Where the moving shaft of a hygienic valve leaves its body, this ring holds the shaft's seal and guide. Heights are from the body's top face. The body's mouth is 102 mm across; the shaft is 86 mm and slides 34 mm. The rubber seal fills the space between them, with its wetted face at -12 mm, and has a T-shaped slot on a 94 mm circle, open upward at -5 mm: 2.5 mm wide for 2.5 mm, then 4 mm wide for 2.5 mm. The guide is a split ring 1.5 thick and 8 high. Above sits a lantern with a 110 mm recess 5 mm deep, then an M108 x 1.5 bore up to 16 mm, and weep holes level with its end. Line pressure is 6 bar. The ring must come out with the lantern when seals are changed. Yearly: 640.

Pressure on the seal pushes this ring upward with 0.6 x π(51² - 43²) = 1.4 kN. A 109.9 mm collar, 5 mm high, passes that to the lantern's shoulder. The M108 x 1.5 thread above it only has to keep the ring on the lantern when the two are lifted out.

Below the collar, a 101.9 mm spigot centres the ring in the mouth with 0.1 mm of play. Under it stands a T-shaped nose, 4 mm wide at the head and 2.5 mm at the neck, over which the seal is buttoned. The seal then comes out with the ring and is changed in the hand.

The bore is 86.6 mm, so metal never touches the shaft; the guide ring sits in a groove 8.1 mm wide. The top face falls 1 mm outward, toward the weep holes.

Every surface is round about one axis, so I turn it from 316L hollow bar.

CAD program (FreeCAD, mm):

```python
"""Upper cover DN100. Screwed hand-tight into the lantern, so that the two come out together; its top falls to the weep holes."""

import FreeCAD as App
import Part
from FreeCAD import Vector

CAP_H = 7
CAP_T = 2
NOSE_NECK_W = 2.5
NOSE_UNDERCUT = 0.75
GUIDE_H = 8
GUIDE_T = 1.5
FINE = 1.5
RELIEF = 2
THREAD_DEPTH = 0.7
THROAT = 44
OVER_MOUTH = 7
OVER_COLLAR = 11
OVER_BALANCER, OVER_COVER_THREAD = -1, 10  # the shaft's radius and the thread's, over THROAT
UPPER_SPIGOT = 12
COLLAR_H = 5
COVER_GUIDE = -2
COVER_GAP = 0.3
COVER_PLAY = 0.05
COVER_H = 16


def section(*corners):
    """A closed outline."""
    points = [Vector(r, 0, z) for r, z in corners]
    return Part.Face(Part.makePolygon(points + points[:1]))


def groove(r, floor, z, width):
    """The corners of a groove centred on z; a negative width where the outline runs downward."""
    return (r, z - width / 2), (floor, z - width / 2), (floor, z + width / 2), (r, z + width / 2)


def stud(r, root, tip, pitch=FINE):
    """The corners of an outside thread, from the relief at its shoulder to its chamfered tip."""
    depth = THREAD_DEPTH * pitch
    start = root + RELIEF * pitch
    return (r - depth, root), (r - depth, start), (r, start), (r, tip - depth), (r - depth, tip)


def cover_nose(throat, depth):
    """Outward round the T-shaped nose of a cover whose seal ends so deep in the body."""
    inner, outer = throat + OVER_BALANCER + CAP_T, throat + OVER_MOUTH - CAP_T
    root, tip = CAP_H - depth, CAP_T - depth
    barb = root - NOSE_NECK_W
    return ((inner + NOSE_UNDERCUT, root), (inner + NOSE_UNDERCUT, barb), (inner, barb), (inner, tip), (outer, tip), (outer, barb),
            (outer - NOSE_UNDERCUT, barb), (outer - NOSE_UNDERCUT, root))


def cover_spigot(throat, depth):
    """Down a cover's bore past the guide ring, round its nose and up its spigot."""
    shaft, r, root = throat + OVER_BALANCER, throat + OVER_MOUTH - COVER_PLAY, CAP_H - depth
    return (*groove(shaft + COVER_GAP, shaft + COVER_PLAY + GUIDE_T, COVER_GUIDE + GUIDE_H / 2, -GUIDE_H - 0.1), (shaft + COVER_GAP, root),
            *cover_nose(throat, depth), (r, root), (r, 0))


bore, collar = THROAT + OVER_BALANCER + COVER_GAP, THROAT + OVER_COLLAR - COVER_PLAY
profile = section(*cover_spigot(THROAT, UPPER_SPIGOT), (collar, 0), (collar, COLLAR_H),
                  *stud(THROAT + OVER_COVER_THREAD, COLLAR_H, COVER_H), (bore + 1, COVER_H + 1), (bore, COVER_H + 1))
cover = profile.revolve(Vector(0, 0, 0), Vector(0, 0, 1), 360)

result = cover
Part.show(result)
```
